An operator guides a manipulator by a loop handle and works it with pneumatic buttons inside the loop. Design the enclosure for the left-hand row.

- Six 22 mm units (four buttons, two indicators) need 22.3 mm holes. Measured up from the row's zero, 32 mm below the handle's middle, they are at 130, 85, 40, −5, −61 and −99 mm. Each has a 29 mm bezel and reaches 19 mm behind the panel, where 3 mm air tubes plug in.
- The row's centre line is 75 mm from the handle's middle. The loop's tube begins 129 mm out, and gloved fingers need 20 mm beside it. From 146 mm below the row's zero it bends inward, with an inside radius of 34 mm, to the bottom tube, which begins 180 mm below.
- Two brackets, 42 mm deep and 10 mm thick, meet the inner side 46 mm from the handle's middle, 116 mm above and 124 mm below the row's zero.
- The tubes arrive from above through an M20 gland.
- The back must open for service.
- Hands touch every edge. The shop's tumbler takes pieces up to 300 mm long.

Sixty a year, painted.

Finger room and brackets fix the width. From 46 to 104 mm out the box is 58 wide, which leaves 25 mm to the loop's straight side. Its length is 300, of which six units, a bend for the tubes under the gland and the lower bracket need 290. The depth is 48: valves take 19, and the rest lets tubes turn down behind them.

The loop's bend limits the lower end. A box 322 long, with its middle at the row's zero, reaches 161 mm below it, into the bend, where the corner of its end wall leaves 17.2 mm, 2.8 too little. This one ends 139 mm below, 7 mm above the bend, and the gap beside it is 25 mm all the way down. The lid's designer is asked to shorten the lid by 22 mm too, from 319 to 297, with its screw holes 150 apart instead of 161. The right-hand strip takes the same lid and has the same bend beside it, so its designer is asked for the same 22 mm.

It is a tray folded from 1.2 mm DC01, laser-cut first with all its holes. The closed base faces the operator and stiffens the button panel. The open side faces away and takes a lid, held by four screws through holes in the side walls, so no screw head lies among the buttons.

The 20.4 mm gland hole is in the top wall, 34 mm behind the panel, clear of the uppermost valve.

At 300 mm the strip would just go into the tumbler, but its open 1.2 mm walls could bend there. So its rim and the short corner seams, open by 0.3 mm, are brushed by hand before painting.

The part in CadQuery (millimetres):

```python
"""Left strip. The origin is on the panel's outer face, at the row's zero; x points away from the handle's middle, y up, z away from the operator."""

import cadquery as cq

SIDES = (-1, 1)
BUTTON_HOLE = 22.3  # IEC 60947-5-1
GREEN, YELLOW, LEFT_LAMPS = (130, 85), (40, -5), (-61, -99)  # up from the row's zero
SHEET, SHEET_BEND, SEAM = 1.2, 1.2, 0.3
STRIP_W, STRIP_H, STRIP_DEPTH = 58, 300, 48
STRIP_RISE = 11  # the box's middle above the row's zero; keeps the lower end out of the loop's bend
LID_SCREW_IN = 10
LID_SCREW_SPAN = 0.5
LID_CLEAR = 4
GLAND_THREAD = 20  # EN 60423


def channel(wide, long, depth, t=SHEET):
    """A folded channel along y on z = 0, open upward, its walls reaching the corner seams."""
    outer = t + SHEET_BEND
    flat = long - 2 * outer
    inside = (
        cq.Workplane("XY", origin=(0, 0, t))
        .box(wide - 2 * t, flat, depth, centered=(True, True, False))
        .edges("|Y and <Z")
        .fillet(SHEET_BEND)
    )
    # each wall runs on to the corner seam, above the bend relief
    walls = (
        cq.Workplane("XY", origin=(0, 0, outer + t))
        .pushPoints([(s * (wide - t) / 2, 0) for s in SIDES])
        .rect(t, long - 2 * (t + SEAM))
        .extrude(depth - outer - t)
    )
    return (
        cq.Workplane("XY")
        .box(wide, flat, depth, centered=(True, True, False))
        .edges("|Y and <Z")
        .fillet(outer)
        .cut(inside)
        .union(walls)
    )


def tray(w, h, depth):
    """A folded box on z = 0, open upward."""
    ends = channel(h, w, depth).rotate((0, 0, 0), (0, 0, 1), 90)
    return channel(w, h, depth).union(ends)


buttons = GREEN + YELLOW + LEFT_LAMPS

button_holes = (
    cq.Workplane("XY")
    .pushPoints([(0, y - STRIP_RISE) for y in buttons])
    .circle(BUTTON_HOLE / 2)
    .extrude(SHEET)
)
gland_hole = (
    cq.Workplane("XZ", origin=(0, STRIP_H / 2, STRIP_DEPTH - 14))
    .circle((GLAND_THREAD + 0.4) / 2)
    .extrude(SHEET)
)
lid_screws = (
    cq.Workplane("YZ")
    .pushPoints([(s * LID_SCREW_SPAN * STRIP_H / 2, STRIP_DEPTH - LID_SCREW_IN) for s in SIDES])
    .circle(LID_CLEAR / 2)
    .extrude(STRIP_W / 2, both=True)
)

box = tray(STRIP_W, STRIP_H, STRIP_DEPTH).cut(button_holes).cut(gland_hole).cut(lid_screws)

result = box.translate((0, STRIP_RISE, 0))  # built about its own middle
```
